One sheet of the iron core of a servo motor's stator. Datum: the motor's axis.

- The core is 39 mm long and carries twelve coils, each of 112 turns of 0.355 mm wire, wound by machine in tight layers round its own tooth.
- Moulded insulation 0.8 mm thick lies between wire and iron.
- Rotor: ten poles, 32.3 mm across its band.
- Frame: aluminium, bore 55 mm, up to 100 °C. The core must stay tight in it and pass on heat and 3.8 N m.
- A 2.5 mm dowel in the frame reaches 0.5 mm inside the bore. It stands 5° from the middle of a tooth.
- One press tool for all sheets.
- 3.9 million sheets a year.

Tight layers need free access to each tooth, which a closed ring does not give: its slot mouths are only 2 mm wide. So the sheet is punched as a ring whose back is sheared between the teeth, down to a 0.5 mm hole near the rim. About 0.55 mm of steel outside each hole acts as a hinge. One of the twelve places is cut right through, so the stack opens into a row for winding and closes again with the sheared faces together.

M400-50A sheet of 0.5 mm makes the core from 78 equal pieces. The teeth are 3.6 mm wide with parallel sides, so a coil has the same core width all along. The bore is 33 mm, which leaves 0.35 mm to the rotor's band.

The outside is 55.09 mm, 0.09 over the frame's bore. Heat to 100 °C takes away about 0.05 of that. A groove 2.6 mm wide and 0.65 deep takes the dowel.

The model, in build123d:

```python
"""Stator lamination. Twelve teeth, sheared apart but for a hinge at the rim: the stack opens out to a row for winding, and is closed again at its one joint."""

from math import cos, hypot, radians
from build123d import *

TEETH, STATOR_ANGLE = 12, 5
HALF_PITCH = 180 / TEETH
STATOR_D, STATOR_BORE, SHRINK_FIT = 55, 33, 0.09  # the frame at 100 C takes 0.05 off the fit
SHEET = 0.5
TOOTH_W, TOOTH_FOOT, TOOTH_HEAD = 3.6, 17.3, 24.8
SLOT_MOUTH, SLOT_LIP, SLOT_R = 2, 17.1, 0.3
SLOT_FLOOR = TOOTH_HEAD / cos(radians(HALF_PITCH))
HINGE_R, HINGE_HOLE, SHEAR = 26.75, 0.5, 0.01
STATOR_GROOVE = (0.6, 2.6)
FROM_LEFT = (Align.MIN, Align.CENTER)


def turned(x, y, angle):
    return tuple(Vector(x, y).rotate(Axis.Z, angle))[:2]


SLOT_ANGLES = [HALF_PITCH + k * 360 / TEETH for k in range(TEETH)]  # in a lamination; its joint lies in the last


def slot_outline():
    """One slot, about the X axis, from its mouth round to its mouth; x, y and corner radius."""
    side = [(STATOR_BORE / 2 - 1, -SLOT_MOUTH / 2, 0), (SLOT_LIP, -SLOT_MOUTH / 2, 0), *((*turned(x, TOOTH_W / 2, -HALF_PITCH), SLOT_R) for x in (TOOTH_FOOT, TOOTH_HEAD))]
    return [*side, (SLOT_FLOOR, 0, 0), *((x, -y, r) for x, y, r in reversed(side))]


with BuildSketch() as slot:
    Polygon([p[:2] for p in slot_outline()], align=None)
    fillet([v for v in slot.vertices() if any(r and hypot(v.X - x, v.Y - y) < 0.01 for x, y, r in slot_outline())], SLOT_R)
    with Locations((TOOTH_HEAD, 0)):
        Rectangle(HINGE_R - TOOTH_HEAD, SHEAR, align=FROM_LEFT)
with BuildPart() as lamination:
    with BuildSketch():
        Circle((STATOR_D + SHRINK_FIT) / 2)
        Circle(STATOR_BORE / 2, mode=Mode.SUBTRACT)
        with PolarLocations(0, TEETH, HALF_PITCH):
            add(slot.sketch, mode=Mode.SUBTRACT)
        with PolarLocations(HINGE_R, TEETH, HALF_PITCH):
            Circle(HINGE_HOLE / 2, mode=Mode.SUBTRACT)
        with PolarLocations(HINGE_R, 1, SLOT_ANGLES[-1]):
            Rectangle(1, HINGE_HOLE, align=FROM_LEFT, mode=Mode.SUBTRACT)
        # the groove for the frame's dowel
        with PolarLocations(STATOR_D / 2 - STATOR_GROOVE[0], 1, 90 - STATOR_ANGLE):
            Rectangle(2, STATOR_GROOVE[1], align=FROM_LEFT, mode=Mode.SUBTRACT)
    extrude(amount=SHEET)

result = lamination.part
```
